This plate is the lower half of a six-arm drone's hub; a second plate lies 30 mm above it, and clamps between them hold arms at 0°, 60° and so on. Measured from the hub's axis, each arm's four M3 screws rise at 39.5 and 99.5 mm along the arm and 16 mm to either side, and camera isolators hang midway between arms on M3 screws at 48.5 and 99.5 mm, in three alternate bays, with the choice of bays left to the user. Each isolator's moving part, 40 mm long radially, 21 mm wide and centred at 74 mm, must pass up through the plate; a landing bends an arm with 39 N·m, which both plates share, each isolator pulls down with 17 N, and 1,000 plates are needed a year for outdoor use.

Two plates 30 mm apart resist 39 N·m as a push and pull of about 1,200 N. I use 2.5 mm 7075-T6, routed and anodised; a laser would leave fine cracks along the edges of this alloy. Each arm keeps two ribs 8 mm wide, so the direct stress is 1,200 / (2 × 8 × 2.5) = 30 MPa, and the rest can be opened up.

The bay windows run from 52 to 93.5 mm. The isolator's moving part reaches 94 mm, so a rounded notch takes the window to 95.8 mm in the middle. The outer isolator screw at 99.5 mm then lies on the rim, and a lobe with a 5.5 mm radius carries metal round it.

Arm screws pass through 3.4 mm holes. Isolator screws end in press nuts, in holes reamed to 4.4 mm; the inner ones leave only 1.3 mm of metal toward the bay window. All six bays have these holes, so the isolators fit either set of three. A central opening 74 mm across flats shows the inner ends of the arms during assembly.

CAD program (CadQuery, mm):

```python
"""Bottom hub plate."""

from math import cos, radians, sin, tan
import cadquery as cq

HUB_T = 2.5  # hub plates and the isolators' slotted plates
SCREW_HOLE, NUT_HOLE = 3.4, 4.4
BOOMS = 6
SECTOR = 360 / BOOMS
CLAMP_PITCH = 32
HUB_FLAT, HUB_CORNER_R = 103.5, 3
HUB_CLAMPS = (39.5, 99.5)
RIB_IN, RIB_OUT = 12, 20  # a rib's edges, from the boom's axis
WINDOW_IN, WINDOW_OUT = 43, 97.5
BAY_IN = 52
HUB_RIM = HUB_FLAT * cos(radians(SECTOR / 2)) + RIB_OUT * sin(radians(SECTOR / 2))
OPENING = 37
BOTTOM_BAY_OUT, BOTTOM_CORNER_R, BOTTOM_BAY_R = 93.5, 3, 5
LOBE_TIP, LOBE_HALF, LOBE_R, LOBE_BLEND = 106.5, 9.5, 5.5, 18
NOTCH_TIP, NOTCH_HALF = 96, 7
ISOLATOR_R = 74
ISOLATOR_PITCH = 51


def rounded(*points):
    """A polygon whose corners (x, y, radius), listed anticlockwise, are rounded."""
    spots = [cq.Vector(x, y) for x, y, _ in points]
    bends = []
    for k, (_, _, radius) in enumerate(points):
        back = (spots[k - 1] - spots[k]).normalized()
        ahead = (spots[(k + 1) % len(spots)] - spots[k]).normalized()
        reach = radius / tan(back.getAngle(ahead) / 2)
        bends.append((spots[k] + back * reach, spots[k] + ahead * reach))
    path = cq.Workplane("XY").moveTo(bends[-1][1].x, bends[-1][1].y)
    for start, end in bends:
        path = path.lineTo(start.x, start.y).tangentArcPoint((end.x, end.y), relative=False)
    return path.close()


def turned(points, angle):
    """Points (x, y) or (x, y, radius), turned about the origin."""
    c, s = cos(radians(angle)), sin(radians(angle))
    return [(x * c - y * s, x * s + y * c, *radius) for x, y, *radius in points]


def around(points, start=0):
    """Points repeated for every boom, the first set turned by the start angle."""
    return [point for k in range(BOOMS) for point in turned(points, start + k * SECTOR)]


def both_sides(points):
    """Points (x, y, radius) listed anticlockwise above the x axis, and their mirror images below it."""
    return [*points, *[(x, -y, radius) for x, y, radius in points[::-1] if y]]


def bay_half(reach):
    """Half the width of a bay's window at this distance from the hub's centre."""
    return reach * tan(radians(SECTOR / 2)) - RIB_OUT / cos(radians(SECTOR / 2))


def clamp_screws(stations):
    """Where the screws of clamps at these places along a boom stand."""
    return [(x, side * CLAMP_PITCH / 2) for x in stations for side in (-1, 1)]


def pair(pitch):
    return (-pitch / 2, pitch / 2)


ISOLATOR_NUTS = [(ISOLATOR_R + x, 0) for x in pair(ISOLATOR_PITCH)]

rim = [(HUB_FLAT, -RIB_OUT, HUB_CORNER_R), (HUB_FLAT, RIB_OUT, HUB_CORNER_R)]
rim += turned([(HUB_RIM, -LOBE_HALF, LOBE_BLEND), (LOBE_TIP, 0, LOBE_R), (HUB_RIM, LOBE_HALF, LOBE_BLEND)], SECTOR / 2)
bay = rounded(*both_sides([
    (NOTCH_TIP, 0, BOTTOM_CORNER_R),
    (BOTTOM_BAY_OUT, NOTCH_HALF, LOBE_BLEND),
    (BOTTOM_BAY_OUT, bay_half(BOTTOM_BAY_OUT), BOTTOM_CORNER_R),
    (BAY_IN, bay_half(BAY_IN), BOTTOM_BAY_R),
])).extrude(HUB_T)
opening_side = 2 * OPENING * tan(radians(SECTOR / 4))
opening = rounded(*around([(OPENING, y, BOTTOM_CORNER_R) for y in pair(opening_side)])).extrude(HUB_T)
window = (
    cq.Workplane("XY")
    .box(WINDOW_OUT - WINDOW_IN, 2 * RIB_IN, HUB_T, centered=(True, True, False))
    .edges("|Z")
    .fillet(BOTTOM_CORNER_R)
    .translate(((WINDOW_IN + WINDOW_OUT) / 2, 0, 0))
)

plate = rounded(*around(rim)).extrude(HUB_T).cut(opening)
for k in range(BOOMS):
    plate = plate.cut(window.rotate((0, 0, 0), (0, 0, 1), k * SECTOR))
    plate = plate.cut(bay.rotate((0, 0, 0), (0, 0, 1), (k + 0.5) * SECTOR))

plate = (
    plate.faces(">Z")
    .workplane(origin=(0, 0, HUB_T))
    .pushPoints(around(clamp_screws(HUB_CLAMPS)))
    .hole(SCREW_HOLE)
)
plate = (
    plate.faces(">Z")
    .workplane(origin=(0, 0, HUB_T))
    .pushPoints(around(ISOLATOR_NUTS, SECTOR / 2))
    .hole(NUT_HOLE)
)

result = plate
```
